A charcoal grill is pulled over lawn and paving on two wheels, each carrying 33 N.

Datum: the outer face of the washer between leg and wheel, on the axle's centreline.

- The 6 mm axle lies 72 mm above the ground. A lock nut's face is 29.2 mm outboard of the datum; the wheel must turn freely between the two.
- The leg's tube reaches 7.4 mm outboard of the datum between 45 and 50 mm above the axle. Higher up it bends inboard by 12 degrees; 69 mm from the axle it reaches 5.4 mm.
- A pale trim ring, 117 mm outside, 86 mm inside and 1.6 mm thick, sits in the outer face. Its four 2.5 mm pegs, on a 101.5 mm circle, pass through a 2 mm wall to be headed behind it.
- No lubrication; mud, rain and sun.
- 100,000 a year, at the lowest cost.

Polypropylene runs on a steel axle without grease and does not rust. Sun turns the plain grade brittle, so the wheel needs a black, UV-stabilised one. At 100,000 a year it is injection moulded in one piece, with no separate tyre or bearing.

The wheel is 144 mm across and 26 mm wide, open at the back so that its walls stay near 2 mm. Eight thin ribs on each side brace the web. The hub is 28.6 mm long, which leaves 0.6 mm of end play. It sticks out 8.6 mm past the open back to reach the washer. Even with the hub against the washer, the open back stays 1.2 mm outboard of the tube's furthest reach, and the tread, beside which the tube leans away, clears it by 3.2 mm. The bore is 6.3 mm at its narrowest and opens towards both ends for draft.

The mould parts on a small rib round the middle of the tread. The 90 tread grooves run straight across, so each half pulls free without slides.

A 1.3 mm recess takes the trim ring, with four 2.75 mm holes for its pegs.

CAD program (CadQuery, mm):

```python
"""Wheel. z runs outboard along the axle from the open back; the brief's datum is at z = -8.9, with the end play shared equally."""

import math

import cadquery as cq

WHEEL_R = 72
WHEEL_W = 26
WHEEL_WALL = 2
RIBS = 8
TREAD_WALL, GROOVES, GROOVE_W, TREAD_RIB_W, TREAD_RIB_H = 2, 90, 1.3, 2, 0.4
HUB_D = 12
HUB_BORE = 6.3
HUB_FROM = -8.6
HUB_TO = 20
WEB_Z = 15
RIB_FROM = 3  # the back ribs stand clear of the leg
RING_OUT, RING_IN, RING_T = 58.5, 43, 1.6
PEG_HOLE = 2.75
PEGS = cq.Workplane("XY").polarArray((RING_OUT + RING_IN) / 2, 180 / RIBS, 360, 4)
RING_Z = WHEEL_W - RING_T + 0.3


def rounded(corners):
    """A face from corners (x, y, radius)."""
    face = cq.Sketch().polygon([c[:2] for c in [*corners, corners[0]]])
    for x, y, radius in corners:
        if radius:
            face = face.reset().vertices(cq.selectors.NearestToPointSelector((x, y, 0))).fillet(radius)
    return face.reset()


def wheel_rib(side_view, low, high):
    """A radial rib with that outline, whose thickness runs from low at the wheel's back to high at its face."""
    outline = cq.Workplane("XZ").polyline(side_view).close().extrude(WHEEL_WALL, both=True)
    return (
        cq.Workplane("YZ")
        .polyline([(-low / 2, 0), (low / 2, 0), (high / 2, WHEEL_W), (-high / 2, WHEEL_W)])
        .close()
        .extrude(WHEEL_R)
        .intersect(outline)
    )


WHEEL_MIDWALL = [(HUB_D / 2 - 1, WEB_Z - 1), (RING_IN, WEB_Z - 1), (RING_IN + 1, RING_Z - 1), (RING_OUT + 1, RING_Z - 1),
                 (RING_OUT + 2, WHEEL_W - 1), (WHEEL_R - 2.2, WHEEL_W - 1)]

mid, hub_r, bore_r, shoulder = WHEEL_W / 2, HUB_D / 2, HUB_BORE / 2, WHEEL_R - 0.7
web_back, seat_back, face_back = WEB_Z - WHEEL_WALL, RING_Z - WHEEL_WALL, WHEEL_W - WHEEL_WALL
half_rib = [(WHEEL_R - TREAD_RIB_H, TREAD_RIB_W / 2), (WHEEL_R - 0.05, TREAD_RIB_W / 2)]
tread_rib = [*((r, mid - z, 0) for r, z in half_rib), (WHEEL_R, mid, 0), *((r, mid + z, 0) for r, z in reversed(half_rib))]
section = rounded([
    (bore_r + 0.25, HUB_FROM, 0), (hub_r - 0.5, HUB_FROM, 0), (hub_r, web_back, 0), (RING_IN + 1, web_back, 3),
    (RING_IN + WHEEL_WALL, seat_back, 0), (RING_OUT + 1.5, seat_back, 0), (RING_OUT + 3, face_back, 0),
    (shoulder - TREAD_WALL - 0.5, face_back, 1), (shoulder - TREAD_WALL, 0, 0), (shoulder, 0, 0), *tread_rib, (shoulder, WHEEL_W, 1.5),
    (RING_OUT + 0.5, WHEEL_W, 0), (RING_OUT + 0.4, RING_Z, 0), (RING_IN, RING_Z, 0), (RING_IN - 1, WEB_Z, 1),
    (hub_r, WEB_Z, 0), (hub_r - 0.2, HUB_TO, 0), (bore_r + 0.1, HUB_TO, 0), (bore_r, WEB_Z - 1, 0)])
back_rib = wheel_rib([(hub_r - 1, RIB_FROM), (WHEEL_R - 2.2, RIB_FROM), *reversed(WHEEL_MIDWALL)], 0.8, 1.35)
front_rib = wheel_rib([(hub_r - 1, WEB_Z - 0.5), (RING_IN + 0.5, WEB_Z - 0.5), (RING_IN + 0.5, seat_back), (hub_r - 1, HUB_TO - 1)], 2, 1.2)

# each groove widens by 1.5 degrees a side towards the wheel's edges
spread = 2 * mid * math.tan(math.radians(1.5))
groove = (
    cq.Workplane("XY", origin=(WHEEL_R - 0.1, 0, mid + TREAD_RIB_W / 2))
    .rect(2, GROOVE_W)
    .workplane(offset=mid)
    .rect(2 + spread, GROOVE_W + spread)
    .loft(ruled=True)
    .mirror("XY", (0, 0, mid), union=True)
)
grooves = (
    cq.Workplane("XY")
    .polarArray(0, 180 / GROOVES, 360, GROOVES)
    .eachpoint(lambda loc: groove.val().moved(loc))
)

wheel = cq.Workplane("XZ").placeSketch(section).revolve(360, (0, 0, 0), (0, 1, 0))
for i in range(RIBS):
    for rib in (back_rib, front_rib):
        wheel = wheel.union(rib.rotate((0, 0, 0), (0, 0, 1), i * 360 / RIBS))
wheel = wheel.cut(PEGS.circle(PEG_HOLE / 2).extrude(WHEEL_W))
wheel = wheel.cut(grooves)

result = wheel
```
